Design the ball on which a picking robot's rod end swivels.

- The ball is 16 mm across. Its centre stands 17 mm off the seat face of an aluminium part, which has an M8 thread 16 mm deep.
- A half socket sits over the ball from the free end, with a dry acetal liner. Its flat mouth lies 2.5 mm past the ball's centre toward the seat, and is 18 mm across inside and 26.5 mm outside. On the rod's side the flat runs on along a round 15 mm shank, to 18.5 mm from the ball's centre, and then slopes toward the seat at 45° until the shank is full. The socket tilts 42° every way.
- The rod loads the ball's centre with up to 620 N, at worst square to the stud, reversing about 300 times a minute.
- Washed daily and open to food.
- It must be tightened with a common spanner.
- 3,600 a year.

Wash water and a dry plastic liner ask for stainless steel with a polished ball. I turn the stud in one piece from 17 mm hexagon bar in 303, which machines well, so the spanner's flats come with the bar.

The neck is the balance. At 42° of tilt the mouth's inner edge comes to 5.0 mm from the stud's axis, so a neck of 8.5 mm leaves about 0.8 mm. The socket's round edge then reaches 10.7 mm from the ball's centre along that axis, and the hexagon starts at 12 mm. On the shank's side the flat reaches 14.2 mm, beside the hexagon, and passes its corners by 0.5 mm.

The neck flares into the hexagon with a 3.5 mm radius. One millimetre into the flare, 620 N × 9.5 mm / 66.7 mm³ gives 88 MPa, or about 105 MPa with the notch, which 303 should bear for long life.

The hexagon is 5 mm thick and seats on the part. The M8 thread ends 14 mm beyond it, short of the hole's floor, and has a relief under the hexagon so that it seats flat. The ball's pole is cut flat.

The thread lives by its clamp. In a loose stud the 6.2 mm relief would take 620 N × 17 mm / 23.4 mm³ = 450 MPa, and break. The hexagon's seat stays shut from a clamp of about 4.2 kN, so the stud goes in with threadlocker at 14 N m, which gives about 7.8 kN. Friction can shift that by a quarter, and the least, 5.8 kN, still leaves some for settling. 7.8 kN puts 260 MPa in the relief, or about 350 MPa with the twist of tightening, and a quarter more makes 440 MPa. Soft 303 can yield at 200 MPa, so the bar must be cold-drawn, with a yield of at least 450 MPa.

The part in build123d (millimetres):

```python
"""Ball stud, with z from the ball's centre toward the thread. The seat face is at z = 17."""

import math
from build123d import *

BALL_D, NECK_D, STUD_HEX, STUD_HEX_Z, STUD_THREAD, STUD_L, STUD_RELIEF = 16, 8.5, 17, (12, 17), 8, 14, 2.5
NECK_BLENDS, BALL_FLAT = (1.5, 3.5), 7  # the neck flares into the hexagon, and sees about 105 MPa at 620 N


def level(z):
    return Plane.XY.offset(z)


def nearest(items, *point):
    return items.sort_by_distance(point)[0]


z0, z1 = STUD_HEX_Z
corner = STUD_HEX / math.sqrt(3)
with BuildPart() as stud:
    with BuildSketch(Plane.XZ) as profile:
        Polygon((0, 0), (NECK_D / 2, 0), (NECK_D / 2, z0), (STUD_HEX / 2 - 0.3, z0), (corner + 0.3, z0 + 1), (corner + 0.3, z1 - 0.5), (STUD_HEX / 2 - 0.3, z1), (3.1, z1),
                (3.1, z1 + STUD_RELIEF), (STUD_THREAD / 2, z1 + STUD_RELIEF + 0.9), (STUD_THREAD / 2, z1 + STUD_L - 1), (STUD_THREAD / 2 - 1, z1 + STUD_L), (0, z1 + STUD_L), align=None)
        Circle(BALL_D / 2)
        split(bisect_by=Plane.YZ)
        fillet(nearest(profile.vertices(), NECK_D / 2, math.sqrt(BALL_D**2 - NECK_D**2) / 2), NECK_BLENDS[0])
        fillet(nearest(profile.vertices(), NECK_D / 2, z0), NECK_BLENDS[1])
    revolve(axis=Axis.Z)
    with BuildSketch(level(-BALL_FLAT)):
        RegularPolygon(corner, 6)
    extrude(amount=BALL_FLAT + z1 + STUD_L, mode=Mode.INTERSECT)

result = stud.part
```
